Two belt drives in a robot's wrist lie behind cast covers, and the joint between cover and casting has to keep out wet concrete grit and short immersion (IP67). Design the seal for that joint.

- Joint outline: two half circles of 57 mm radius, their centres 300 mm apart, joined by straight lines. Datum: the middle.
- The cover's rim is about 5.5 mm wide, with a 15 mm round boss at each screw.
- Eight M4 screws: at (±202, 0), (0, ±51.5) and (±125, ±51.5) mm.
- Between the straight sides the belt's pocket is 90 mm wide, and nothing may hang into it. At one end lies a round recess, 95 mm across, about the half circle's centre; 1 mm of overhang does no harm there.
- Faces are milled. Grease may reach the joint.
- One per cover, 1,600 a year; covers come off for belt changes.

The joint is flat and milled, so a flat gasket of 1 mm NBR sheet does the job, and NBR stands the grease. Squeezed to 0.85 mm it fills the marks of the cutter and swells only a little at its edges.

The outer edge lies 0.2 mm inside the outline. Squeezed to 0.85 mm, the 5.3 mm of rubber under the rim swells by nearly 0.5 mm to each side, so a bead of about 0.3 mm shows round the joint; it does no harm. The inner edge lies 7 mm in, a little more than the cover's rim, which allows for some misplacement when it is laid on.

The 4.5 mm screw holes would break out through the inner edge of a band this narrow. Round each one the band widens to an 11 mm eye, which leaves 3.25 mm of rubber on the inside. On the straight sides the eyes come to 46 mm from the middle line, 1 mm short of the belt's pocket; squeezed, they swell by 0.3 mm and still stay clear of it. The eye at the recess hangs over its edge by 1 mm as cut. Squeezed, the 2.25 mm of rubber between hole and edge swells by 0.2 mm to each side, which makes 1.2 mm, more than the 1 mm allowed. The eyes must come down to 10 mm: that leaves 0.7 mm of overhang, and 2.75 mm of rubber on the inside of each hole.

The shape is the same either way up and either way round, so it cannot be fitted wrongly. A steel-rule die cuts the outline, window and holes in one stroke.

The model, in CadQuery:

```python
"""Belt cover gasket."""

import cadquery as cq

CLEAR = {3: 3.4, 4: 4.5, 5: 5.5, 6: 6.6, 8: 9, 10: 11, 12: 13.5, 16: 18}
GASKET = 1  # sheet


def corners(w, h, x=0, y=0):
    return tuple((x + i * w / 2, y + j * h / 2) for i, j in ((1, 1), (-1, 1), (-1, -1), (1, -1)))


def hull(length, r, inset=0.0):
    """The outline round two circles of radius r, length apart."""
    return cq.Workplane("XY").slot2D(length + 2 * (r - inset), 2 * (r - inset))


FOREARM_L = 805
FORK_R = 57
FORK_REAR = 505
BELT_COVER = FOREARM_L - FORK_REAR
BELT_COVER_SCREWS = [(202, 0), (-202, 0), (0, 51.5), (0, -51.5), *corners(250, 103)]
m = 4
eye = 11

eyes = cq.Workplane("XY").pushPoints(BELT_COVER_SCREWS).circle(eye / 2).extrude(GASKET)
window = hull(BELT_COVER, FORK_R, 7).extrude(GASKET).cut(eyes)
holes = cq.Workplane("XY").pushPoints(BELT_COVER_SCREWS).circle(CLEAR[m] / 2).extrude(GASKET)
gasket = hull(BELT_COVER, FORK_R, 0.2).extrude(GASKET).cut(window).cut(holes)

result = gasket
```
